Design the fixed plate on which a toy excavator's upper half turns. It must also limit the swing. All positions are from the slewing axis, x along the vehicle and y across.

- A 44 mm disc lies on its upper face and turns there under 7.3 N; that face must stay clear.
- A 3 mm steel pin passes through on the axis and turns with the disc.
- A key hangs from the disc through the full thickness of this plate. Its section is 2.5 mm radially by 8 mm, centred 12 mm behind the axis when the vehicle faces ahead.
- The key must be free to swing 120° each way and then stop dead.
- The plate rests on two walls, 2.5 mm thick, at y = ±15.75. Each has two 12 mm tabs, at x = ±16, that rise 2.5 mm above the wall's edge.
- The walls are 60 mm long.
- Turned by hand, indoors. 20,000 a year, assembled without tools.

The plate is bearing, joint and end stop in one. It can be a flat piece of 2.5 mm card, since an arc-shaped cut-out costs nothing extra on a steel-rule die. The thickness matches the walls' 2.5 mm tabs, so these end flush under the disc.

The key's corners sweep a radius of 13.8 mm and its inner face lies at 10.75 mm. With 0.25 mm of play, the arc runs from 10.5 to 14.1 mm. Its ends are cut along the key's edges at 120°, so the key meets them with its whole face and not a corner.

The arc leaves the centre joined to the rest by a neck about 13 mm wide at its narrowest. The pin's hole is 3.25 mm, to turn freely.

The outline is 60 x 40 mm with 5 mm corners: as long as the walls, and with 3 mm of card outside their slots.

The part in build123d (millimetres):

```python
"""Pedestal top. The slewing axis stands at x = SLEW_U, 7 mm behind the program's origin; x runs rearward."""

from math import cos, hypot, radians, sin
from build123d import *

def turned(point, angle, origin=(0, 0)):
    """A point turned about zero, then moved to origin."""
    c, s = cos(radians(angle)), sin(radians(angle))
    return origin[0] + point[0] * c - point[1] * s, origin[1] + point[0] * s + point[1] * c


def at(seat, along, beside=0):
    """The point so far along a seat and so far to its left."""
    return turned((along, beside), seat[2], seat[:2])


T = 2.5  # printed paperboard
GRIP = 0.1  # a slot is so much smaller than its tab
PLAY = 0.25  # pins in their holes
PIN_D = 3
SLEW_U = 7
SLEW_KEY_OFFSET, SLEW_KEY_TABS, SLEW_SWING = 12, [(0, 8)], 120  # the key's end runs in an arc that stops the slew each way
PEDESTAL_LENGTH, PEDESTAL_W, PEDESTAL_TOP_WIDTH = 60, 15.75, 40
PEDESTAL_TABS = [(SLEW_U - 16, 12), (SLEW_U + 16, 12)]


def rounded(corners):
    """The face inside the corners."""
    with BuildSketch() as face:
        Polygon(*[c[:2] for c in corners], align=None)
        for x, y, *radius in corners:
            if radius:
                fillet(face.vertices().sort_by_distance((x, y, 0))[0], radius[0])
    return face.sketch


def on(seat, along=0):
    return Pos(*at(seat, along)) * Rot(0, 0, seat[2])


def slots(seat, places, width=T):
    """Slots along a seat, for tabs to be pressed into."""
    for along, length in places:
        with Locations(on(seat, along)):
            Rectangle(length - GRIP, width - GRIP, mode=Mode.SUBTRACT)


def side_slots(w, places, middle=0):
    """A cross plate's slots for the tabs of both side plates."""
    for way in (1, -1):
        slots((0, middle + way * w, 0), places)


def holes(diameter, *places):
    with Locations(*places):
        Circle(diameter / 2, mode=Mode.SUBTRACT)


key = SLEW_KEY_TABS[0][1]
inner, outer = SLEW_KEY_OFFSET - T / 2 - PLAY, hypot(SLEW_KEY_OFFSET + T / 2, key / 2) + PLAY
with BuildSketch() as arc:
    Circle(outer)
    Circle(inner, mode=Mode.SUBTRACT)
    # The arc's ends lie along the key's edges.
    crotch = (-key / 2 / sin(radians(SLEW_SWING)), 0)
    add(rounded([crotch, *[turned((2 * outer, 0), angle, crotch) for angle in (SLEW_SWING, 180, -SLEW_SWING)]]), mode=Mode.SUBTRACT)
with BuildPart() as top:
    with BuildSketch():
        with Locations((SLEW_U, 0)):
            RectangleRounded(PEDESTAL_LENGTH, PEDESTAL_TOP_WIDTH, 2 * T)
            add(arc.sketch, mode=Mode.SUBTRACT)
        side_slots(PEDESTAL_W, PEDESTAL_TABS)
        holes(PIN_D + PLAY, (SLEW_U, 0))
    extrude(amount=T / 2, both=True)

result = top.part
```
